Each end of our tunnel robot stands on a two-wheeled pod. You design its upper housing; 100 a year. Datum is the wheel axis at mid-width: x across, y inward, z up.

- Wheel drives bolt to outer faces at x = ±120: pilot 62 mm, four M5 on 76 mm at 45°. Each wheel's 110 N acts up to 77 mm outside that face, and 50 N of side thrust acts at the floor, 100 mm below the axis.
- The leg's foot, a 140 mm disc, sits on top at z = 125, centred on y = -42, with four M6 in a rectangle 92 (x) by 76 (y). It brings up to 82 N m about x.
- Bushed cable holes: 22 mm at (-3, -95) and 14 mm at (-44, -42).
- Contents reach from y = -130 to 58.
- A welded sheet closes the bottom at z = -55 and turns up at the inner end with a 5 mm outside radius. A welded frame and gasket, 7.6 mm deep, and a flat cover close the outer end.

Damp, dusty air.

With bottom and both ends closed by others, what remains is a top and two sides: one sheet folded to a U. It is 5052-H32, 2.5 mm thick, laser-cut, folded, tumbled, then welded to its neighbours and powder coated.

The U is 240 wide and 180 high outside. It runs from y = -143 to 62, which leaves the contents room behind the frame.

The bolts are lightly loaded. At the foot, 82 N m over 76 mm is shared by two M6: 540 N each. At a drive, 110 N × 77 mm + 50 N × 100 mm is 13.5 N m; over bolts 54 mm apart, that is 125 N each. Since 2.5 mm is too thin for good threads, the holes are 8.7 and 6.4 mm for M6 and M5 clinch nuts, pressed in from inside. Foot and drives can then be screwed on from outside.

The 62.4 mm side holes take the drives' pilots. The lower inner corners are rounded to 5 mm, to follow the bottom sheet's bend.

The part in FreeCAD (millimetres):

```python
"""Pod shell."""

import math
import FreeCAD as App
import Part
from FreeCAD import Vector

CLINCH = {3: (4.2, 6.3, 1.5), 4: (5.4, 7.9, 2), 5: (6.4, 8.7, 2), 6: (8.7, 11, 4)}  # hole, body, height
COVER_T = 3
CARRIER_PILOT = 62
CARRIER_PCD = 76
POD_W, POD_IN, POD_OUT, POD_UP, POD_DOWN, POD_T = 240, 62, 146, 125, 55, 2.5
POD_END = COVER_T - POD_OUT
LEG_Y = (POD_IN - POD_OUT) / 2
OUTPUT_Z = 19
PEDESTAL_W = 96
CAN_END = -83
WEB_TO = -55
BRAKE_EAR = 2.5
STANDOFF_L = 15
BOARD_T = 1.6
BOARD_AT = WEB_TO - BRAKE_EAR - STANDOFF_L
LID_PLATE = 2
LID_SHOULDER = 2
IDLER_AT = CAN_END - LID_PLATE - LID_SHOULDER
FOOT_SCREWS = (92, 76)
TRUNK_HOLE = 22
DROP_HOLE = 14
FORK = (OUTPUT_Z - IDLER_AT) / 2  # half the room between the leg's two side plates
SEAT_X = FORK - OUTPUT_Z
DROP_X = SEAT_X + BOARD_AT - BOARD_T - 3.5
JAW_T = 5
TRUNK_AT = (-3, PEDESTAL_W / 2 + JAW_T)


def bolt_circle(pcd, count, start=0):
    return [at_angle(pcd / 2, start + 360 * k / count) for k in range(count)]


def at_angle(radius, degrees):
    return radius * math.cos(math.radians(degrees)), radius * math.sin(math.radians(degrees))


def corners(width, height, x=0, y=0):
    return [(x + i * width / 2, y + j * height / 2) for i in (-1, 1) for j in (-1, 1)]


def holes(shape, face, spots, d, depth):
    """Holes that go down from a face."""
    drills = [Part.makeCylinder(d / 2, depth, Vector(x, y, -depth)) for x, y in spots]
    return shape.cut([drill.transformed(face.toMatrix()) for drill in drills])


def arch(width, crown, radius):
    """Block as long as the pod, with its two long top edges rounded."""
    block = Part.makeBox(width, POD_IN - POD_END, crown + POD_DOWN, Vector(-width / 2, POD_END, -POD_DOWN))
    edges = [
        e for e in block.Edges
        if abs(e.CenterOfMass.z - crown) < 0.01 and abs(abs(e.CenterOfMass.x) - width / 2) < 0.01
    ]
    return block.makeFillet(radius, edges)


DECK = App.Placement(Vector(0, LEG_Y, POD_UP), App.Rotation())  # in the pod
SIDE = App.Placement(
    Vector(POD_W / 2, 0, 0),
    App.Rotation(Vector(0, 1, 0), Vector(0, 0, 1), Vector(1, 0, 0), "ZXY"),
)
FOOT_BOLTS = corners(*FOOT_SCREWS)

# sheet folded to a U, with bends of inner radius POD_T
shell = arch(POD_W, POD_UP, 2 * POD_T).cut(arch(POD_W - 2 * POD_T, POD_UP - POD_T, POD_T))

foot_edges = [
    e for e in shell.Edges
    if abs(e.CenterOfMass.z + POD_DOWN) < 0.01 and abs(e.CenterOfMass.y - POD_IN) < 0.01
]
shell = shell.makeFillet(2 * POD_T, foot_edges)

# nuts and cable bushes under the leg's foot
shell = holes(shell, DECK, FOOT_BOLTS, CLINCH[6][0], POD_T)
shell = holes(shell, DECK, [(TRUNK_AT[0], -TRUNK_AT[1])], TRUNK_HOLE, POD_T)
shell = holes(shell, DECK, [(DROP_X, 0)], DROP_HOLE, POD_T)

shell = holes(shell, SIDE, [(0, 0)], CARRIER_PILOT + 0.4, POD_W)
shell = holes(shell, SIDE, bolt_circle(CARRIER_PCD, 4, 45), CLINCH[5][0], POD_W)

result = shell
Part.show(result)
```
